This outer half closes a greased gear case beside a robot's wheel and carries the axle's outer bush, 4 × 8 × 8 mm, which takes up to 140 N. Measured from the leg's pivot, and outward from the chassis wall, it meets the 86 × 44 mm inner half at 8 mm, over a lip 0.8 thick and 1.5 high; the axle is at (42, 0), gears reach out to 14.8, and 2 mm pins end at 13.5 at (13.6, 6.3) and at 17.2 at (24.7, -5.1). Screws of 2.2 mm come from the inner half at (12, -18), (27.5, 18) and (55.2, ±13.2), M3 clamp screws go inward at (-4.2, ±12.4), the hollow wheel begins at 20 with a 24 mm inside radius, its hub begins at 26, and four covers are needed a year, two of them on legs without gears.

The bush should sit as far out as the wheel allows, to shorten the axle's overhang. A 13 mm nose therefore reaches into the hollow wheel and ends at 24.5 mm, 1.5 mm short of the hub. The bush lies in it from 15.1 to 23.1 mm, against a shoulder.

The cover is printed in PA12 powder, which forms nose, posts and recesses together without a tool. The bush seat (7.9 mm) and pin holes (2.05 mm) are then sized in one jig. Each pin enters by 2.1 mm, so the two pins also align the halves. The pin that reaches further out needs a small boss that stands 1 mm out of the face, 1 mm short of where the wheel begins.

The roof is 2.9 mm thick and clears the gears by 0.3 mm. Tubes round the clamp screws keep the grease in and sink their heads below the face. The lip's recess has 0.3 mm of play. Screw posts have 1.8 mm pilot holes.

CAD program (build123d, mm):

```python
"""Leg cover."""

import math
from build123d import *

LOW = (Align.CENTER, Align.CENTER, Align.MIN)
HIGH = (Align.CENTER, Align.CENTER, Align.MAX)
LEAD_IN = 0.4  # chamfer at bores, spigots and shaft ends
PLAY = 0.3  # a side, at faces that stay as printed
LEG = 42
LEG_R = 22
LEG_T, LEG_SPLIT, LEG_WALL, LEG_ROOF = 18, 8, 2, 15.1  # thickness, seam, wall, the cover's inside
LIP_T, LIP_H = 0.8, 1.5
NOSE_D, NOSE_TO = 13, 24.5  # the cover's boss round the outer bush
SMALL_PILOT = 1.8
LEG_SCREWS = [(12, -18), (27.5, 18), (55.2, 13.2), (55.2, -13.2)]
CLAMP_SCREWS = [(-4.2, 12.4), (-4.2, -12.4)]  # they clamp the leg to the chassis wall
CLAMP_SEAT_D = 7.6
CLAMP_SEAT_Z = 10.5
MODULE = 0.5
PINION_TEETH, FIRST_TEETH, SECOND_TEETH, OUTPUT_TEETH = 12, 48, 52, 60
GEAR_W = 3
PINION_W = 5.4
FIRST_Z = 2.7
PIN_L = 14
PIN_BORE = 2.05
FIRST_PIN_Z, SECOND_PIN_Z, PIN_BOSS_D, END_PLAY = -0.5, 3.2, 5.2, 0.3
FIRST_ANGLE = 25  # direction of the first gear's pin from the leg's pivot, in degrees from +x


def centres(teeth):
    return MODULE * (PINION_TEETH + teeth) / 2


def polar(r, degrees, about=(0, 0)):
    return about[0] + r * math.cos(math.radians(degrees)), about[1] + r * math.sin(math.radians(degrees))


def bearing(a, b):
    return math.degrees(math.atan2(b[1] - a[1], b[0] - a[0]))


def apex(a, ra, b, rb):
    """The point ra from a and rb from b, on the right of the way from a to b."""
    d = math.dist(a, b)
    return polar(ra, bearing(a, b) - math.degrees(math.acos((ra**2 + d**2 - rb**2) / (2 * ra * d))), a)


AXLE_AT = (LEG, 0)
FIRST_AT = polar(centres(FIRST_TEETH), FIRST_ANGLE)
SECOND_AT = apex(FIRST_AT, centres(SECOND_TEETH), AXLE_AT, centres(OUTPUT_TEETH))
BORE = 4
BUSH_SEAT = 7.9
OUTER_BUSH_L = 8
M3_CLEAR = 3.4


def level(z):
    return Plane.XY.offset(z)


def post(points, d, z0, z1, mode=Mode.ADD):
    """Round bosses, or with Mode.SUBTRACT holes, from z0 to z1."""
    with Locations(*[(x, y, z0) for x, y in points]):
        Cylinder(d / 2, z1 - z0, align=LOW, mode=mode)


def bore(points, d, z0, z1):
    post(points, d, z0, z1, Mode.SUBTRACT)


def mouth(points, d, z, way, size=LEAD_IN):
    """The lead-in of holes that open at height z toward +z (way 1) or -z (way -1)."""
    with Locations(*[Location((x, y, z), (90 - 90 * way, 0, 0)) for x, y in points]):
        Cone(d / 2 - 0.1, d / 2 + size, size + 0.1, align=HIGH, mode=Mode.SUBTRACT)


def leg_outline(r, z):
    with BuildSketch(level(z)) as outline:
        with Locations((LEG / 2, 0)):
            SlotCenterToCenter(LEG, 2 * r)
    return outline.sketch


def lip_outline(outer, inner, gap):
    """A band along the leg's seam, left out round each screw."""
    with BuildSketch(level(LEG_SPLIT)) as band:
        with Locations((LEG / 2, 0)):
            SlotCenterToCenter(LEG, 2 * outer)
            SlotCenterToCenter(LEG, 2 * inner, mode=Mode.SUBTRACT)
        with Locations(*LEG_SCREWS):
            Circle(gap, mode=Mode.SUBTRACT)
    return band.sketch


first_top = FIRST_Z + GEAR_W + PINION_W + END_PLAY
with BuildPart() as cover:
    extrude(leg_outline(LEG_R, LEG_SPLIT), LEG_T - LEG_SPLIT)
    fillet(cover.edges().group_by(Axis.Z)[-1], 2)
    extrude(leg_outline(LEG_R - LEG_WALL, LEG_SPLIT), LEG_ROOF - LEG_SPLIT, mode=Mode.SUBTRACT)
    post(LEG_SCREWS, 5.6, LEG_SPLIT, LEG_ROOF)
    extrude(lip_outline(LEG_R - LEG_WALL + LIP_T + PLAY, LEG_R - LEG_WALL - 0.5, 3.8), LIP_H + PLAY, mode=Mode.SUBTRACT)
    bore(LEG_SCREWS, SMALL_PILOT, LEG_SPLIT, LEG_T - LEG_WALL)
    post(CLAMP_SCREWS, CLAMP_SEAT_D + 2.4, LEG_SPLIT, LEG_ROOF)
    bore(CLAMP_SCREWS, M3_CLEAR, LEG_SPLIT, LEG_T)
    bore(CLAMP_SCREWS, CLAMP_SEAT_D, CLAMP_SEAT_Z, LEG_T)
    post([FIRST_AT], PIN_BOSS_D, first_top, LEG_ROOF)
    post([SECOND_AT], PIN_BOSS_D, LEG_ROOF, LEG_T + 1)  # behind the wheel
    bore([FIRST_AT], PIN_BORE, first_top, FIRST_PIN_Z + PIN_L + END_PLAY)
    bore([SECOND_AT], PIN_BORE, LEG_ROOF, SECOND_PIN_Z + PIN_L + END_PLAY)
    mouth([FIRST_AT], PIN_BORE, first_top, -1, 0.3)
    mouth([SECOND_AT], PIN_BORE, LEG_ROOF, -1, 0.3)
    post([AXLE_AT], NOSE_D, LEG_T, NOSE_TO)
    chamfer(cover.edges().group_by(Axis.Z)[-1], LEAD_IN)
    bore([AXLE_AT], BUSH_SEAT, LEG_ROOF, LEG_ROOF + OUTER_BUSH_L)
    mouth([AXLE_AT], BUSH_SEAT, LEG_ROOF, -1)
    bore([AXLE_AT], BORE + 1, LEG_ROOF, NOSE_TO)

result = cover.part
```
